Belts run along both sides of a robot's forked wrist, and each side needs a lid that keeps fingers out and gives the user a place to fix light equipment by two M3 screws 15 mm apart. Each side face is a slot shape with 38 mm end radii, centred on the wrist axis and on a point 117 mm behind it; M3 threads lie 23 mm above and below the centreline at −22 and +139 mm from the wrist axis, and 31 mm above and below at +34 and +91 mm. Pulleys stand up to 4.7 mm out of the face, and the belt's two strands run about 12 mm above and below the centreline. The forearm moves fast in a dry workshop at IP40, and with two on every robot the works needs 6,000 a year.

Both side faces are symmetrical about the centreline, so one shape can serve left and right if the lid is symmetrical too. That doubles the number from one die, and pressure die casting in A380 suits 6,000 thin lids a year.

The lid is 8 mm high. Its 2.5 mm top leaves 5.5 mm inside, so the pulleys clear it by 0.8 mm. The rim slopes inwards by about 8.4 mm, which removes the hard edge from a fast-moving arm and gives the die its draft.

Eight screws bear 2.5 mm above the joint, in 8 mm recesses cut from outside.

The equipment threads are 50 mm behind the wrist axis and 7.5 mm off the centreline. One bar carries both; it hangs between the strands of the belt, where depth is free, and lets the threads go 4 mm deep in a thin lid. The joint face is milled flat.

CAD program (CadQuery, mm):

```python
"""Fork cover. The wrist axis is at x = -250 and +x runs back along the forearm; z is the height above the centreline.
The joint face is at y = 45, and the outside looks along +y."""

import math
import cadquery as cq

FOREARM_L = 250
SKIN = 2.5  # die-cast covers
STOCK = 1.2  # on cast faces that are machined
DRAFT = 0.012  # a side, for each mm along the pull
PITCH = {3: 0.5}
CLEARANCE = {3: 3.4}
DRILL_POINT = math.tan(math.radians(20))


def both_v(points):
    return [(u, side * v) for side in (-1, 1) for u, v in points]


WRIST, FORK_R = (-FOREARM_L, 0), 38.5
FORK = [(*WRIST, FORK_R), (-133, 0, FORK_R)]
FORK_SEAM, FORK_SIDE, FORK_BEVEL = 45, 53, 9
FORK_SCREWS = both_v([(-272, 23), (-216, 31), (-159, 31), (-111, 23)])
FORK_THREADS = both_v([(-200, 7.5)])  # for the user's equipment


def facing(level, at=(0, 0), angle=0):
    """A workplane that looks along +y, with its x at an angle from +x towards +z."""
    across = (math.cos(math.radians(angle)), 0, math.sin(math.radians(angle)))
    return cq.Workplane(cq.Plane((at[0], level, at[1]), across, (0, 1, 0)))


def fork_prism(*levels):
    """The fork's outline drawn through levels, each (level, inset)."""
    x0, x1 = FORK[0][0], FORK[1][0]
    body = cq.Workplane()
    for level, inset in levels:
        r = FORK_R - inset
        body = body.copyWorkplane(facing(level, ((x0 + x1) / 2, 0))).slot2D(x1 - x0 + 2 * r, 2 * r)
    return body.loft(ruled=True)


def boss(u, v, r=5.5, flare=2, reach=26):
    """A screw boss, tied by a rib to the wall that lies away from the fork's spine."""
    nearest = min(max(u, FORK[0][0]), FORK[1][0])
    away = math.degrees(math.atan2(v, u - nearest))
    tangent = math.acos(-flare / reach)
    c, s = math.cos(tangent), math.sin(tangent)
    body = cq.Workplane()
    for level, inset in ((FORK_SEAM - STOCK - 2, 0.4), (FORK_SIDE, 0)):
        r0, r1 = r - inset, r + flare - inset
        body = (
            body.copyWorkplane(facing(level, (u, v), away))
            .moveTo(r0 * c, r0 * s)
            .threePointArc((-r0, 0), (r0 * c, -r0 * s))
            .lineTo(reach + r1 * c, -r1 * s)
            .threePointArc((reach + r1, 0), (reach + r1 * c, r1 * s))
            .close()
        )
    return body.loft(ruled=True)


def fork_cover_skin():
    lip = FORK_SEAM + 2
    return (
        fork_prism((FORK_SEAM, DRAFT * FORK_SEAM), (lip, DRAFT * lip), (FORK_SIDE, FORK_BEVEL))
        .edges().filter(lambda e: abs(e.Center().y - lip) < 0.01).fillet(2)
        .edges().filter(lambda e: abs(e.Center().y - FORK_SIDE) < 0.01).fillet(6)
    )


def fork_cover_room():
    """The inside of the cover, around the screw bosses and the pad for the user's threads."""
    room = fork_prism((FORK_SEAM - STOCK - 1, 3.3), (FORK_SEAM + 0.5, 3.5), (FORK_SIDE - SKIN, FORK_BEVEL + 1))
    for u, v in FORK_SCREWS:
        room = room.cut(boss(u, v))
    pad = (
        facing(FORK_SEAM + 1, (FORK_THREADS[0][0], 0))
        .slot2D(15 + 2 * 2.9, 2 * 2.9, 90)
        .workplane(offset=FORK_SIDE - FORK_SEAM - 1)
        .slot2D(15 + 2 * 3.1, 2 * 3.1, 90)
        .loft(ruled=True)
    )
    return room.cut(pad)


def user_thread(outer, size, depth):
    """A spot face and a tapped hole, about the y axis."""
    core, floor = (size - PITCH[size]) / 2, outer - depth
    deep = floor - 2 * PITCH[size]
    return (
        cq.Workplane("XY")
        .polyline([
            (0, deep - core * DRILL_POINT), (core, deep), (core, floor), (size / 2, floor),
            (size / 2, outer - 0.3), (3.5, outer - 0.3), (3.5, outer + 1), (0, outer + 1),
        ])
        .close()
        .revolve(360, (0, 0, 0), (0, 1, 0))
    )


piece = fork_cover_skin().cut(fork_cover_room())

# M3 screws, whose heads bear 2.5 above the seam
piece = (
    piece.copyWorkplane(facing(FORK_SIDE))
    .pushPoints(FORK_SCREWS)
    .cboreHole(CLEARANCE[3], 8, FORK_SIDE - (FORK_SEAM + 2.5))
)

for x, z in FORK_THREADS:
    piece = piece.cut(user_thread(FORK_SIDE, 3, 4).translate((x, 0, z)))

result = piece
```
